- Makes a closed exhaust duct against an existing upright wall, so that the blower draws from the intake slot and not through slits in the outer shroud.
- Datum: middle of the head's length, y from its centre line, z = 0 at the underside of the removable shield.
- The upright wall's face is at y = 37. A ledge with its underside at z = 210.5 closes the top, save for the outlet to the blower, 172 mm long and from y = 43.5 to 57.3; the inside corner has a 1.5 mm radius. The wall's folded foot is 239.6 mm long and must fit inside the duct.
- Shroud: inner face at y = 62.3. Parts of it spring inward by 2 mm.
- Shield below: two boxes with tops at z = 9, from y = 7 to 39 and from y = 46 to 58.5. The intake slot lies between them, over a 240 mm window. The shield rises 1 mm when fitted.
- Hot gas with oxide powder, a few mbar of suction.
- 240 a year.

Three sides are missing from the duct, so one U of sheet supplies them: a long wall and two ends that meet the upright wall. It is 1.2 mm 316L, laser cut, folded and passivated, then welded along the edges.

The inside length is 240 mm, the same as the window, and takes the wall's 239.6 mm foot. The long wall's outer face is at y = 58.5. That leaves 3.8 mm to the shroud, enough for its 2 mm of spring.

A foot folded inward at z = 10 lies over the outer box and narrows the leak there to a 1 mm gap, just what the shield needs to rise.

Each end carries a small ear, 5 mm wide, that reaches down to z = 3 between the two boxes. It stops the end of the intake slot with 1 mm to spare on each side. The top corners of the ends are rounded to 1.5 mm to fit the bend under the ledge.

CAD program (CadQuery, mm):

```python
"""Duct liner. The duct's outer wall and both its ends. Its foot lies over the outer plenum, and its ears stop the ends of the intake slot."""

import cadquery as cq

SHEET, SHROUD_T = 1.5, 1.2  # sheet is folded to an inside radius of one thickness
SHROUD_TOP = 212
TONGUE_FOOT = 3  # the ears end level with the shroud's tongues, the parts of it that spring inward
BAY_Y = 35.5  # half the pipe bay between the two ducts
DUCT_L, LINER_Y, LINER_FOOT = 240, 58.5, 9  # a closed duct behind the slit wall, with room for the tongues to spring in
NOSE_W = 13
FRAME_T = 1.2
SHIELD_PLAY = 0.5  # between the injector's nose, NOSE_W wide, and the inner plenum
SHIELD_LIFT = 1  # overhead, for the shield to rise when fitted; the ears have as much on each side
THIN = 0.8
INNER_PLENUM, OUTER_PLENUM = (NOSE_W / 2 + SHIELD_PLAY, 39), (46, LINER_Y)  # from y, to y; between them lies the intake slot
SCREEN_Z = FRAME_T + THIN
PLENUM_H = 7
DUCT_FOOT = SCREEN_Z + PLENUM_H + SHIELD_LIFT


def block(x, y, z):
    """A box between two limits on each axis."""
    return cq.Workplane("XY", origin=(x[0], y[0], z[0])).box(
        x[1] - x[0], y[1] - y[0], z[1] - z[0], centered=False
    )


t, wall = SHROUD_T, BAY_Y + SHEET
low, top = DUCT_FOOT + 2 * t, SHROUD_TOP - SHEET
a, b = INNER_PLENUM[1] + SHIELD_LIFT, OUTER_PLENUM[0] - SHIELD_LIFT
inside, outside = DUCT_L / 2, DUCT_L / 2 + t

# outer wall and ends, folded from one strip
liner = block((-outside, outside), (wall, LINER_Y), (low, top)).edges("|Z and >Y").fillet(2 * t)
liner = liner.cut(
    block((-inside, inside), (wall, LINER_Y - t), (low, top)).edges("|Z and >Y").fillet(t)
)
liner = liner.edges("|X and <Y and >Z").fillet(SHEET)

# foot, folded inwards between the bends of the ends
foot_x = (-DUCT_L / 2 + t, DUCT_L / 2 - t)
foot_y = LINER_Y - LINER_FOOT
foot = block(foot_x, (foot_y, LINER_Y), (DUCT_FOOT, low + t)).edges("|X and >Y and <Z").fillet(2 * t)
foot = foot.cut(
    block(foot_x, (foot_y, LINER_Y - t), (DUCT_FOOT + t, low + t)).edges("|X and >Y and <Z").fillet(t)
)
liner = liner.union(foot)

# ears
for start in (DUCT_L / 2, -DUCT_L / 2 - t):
    ear_x = (start, start + t)
    liner = liner.union(block(ear_x, (wall, LINER_Y - 2 * t), (DUCT_FOOT, low)))
    liner = liner.union(block(ear_x, (a, b), (TONGUE_FOOT, DUCT_FOOT)))

result = liner
```
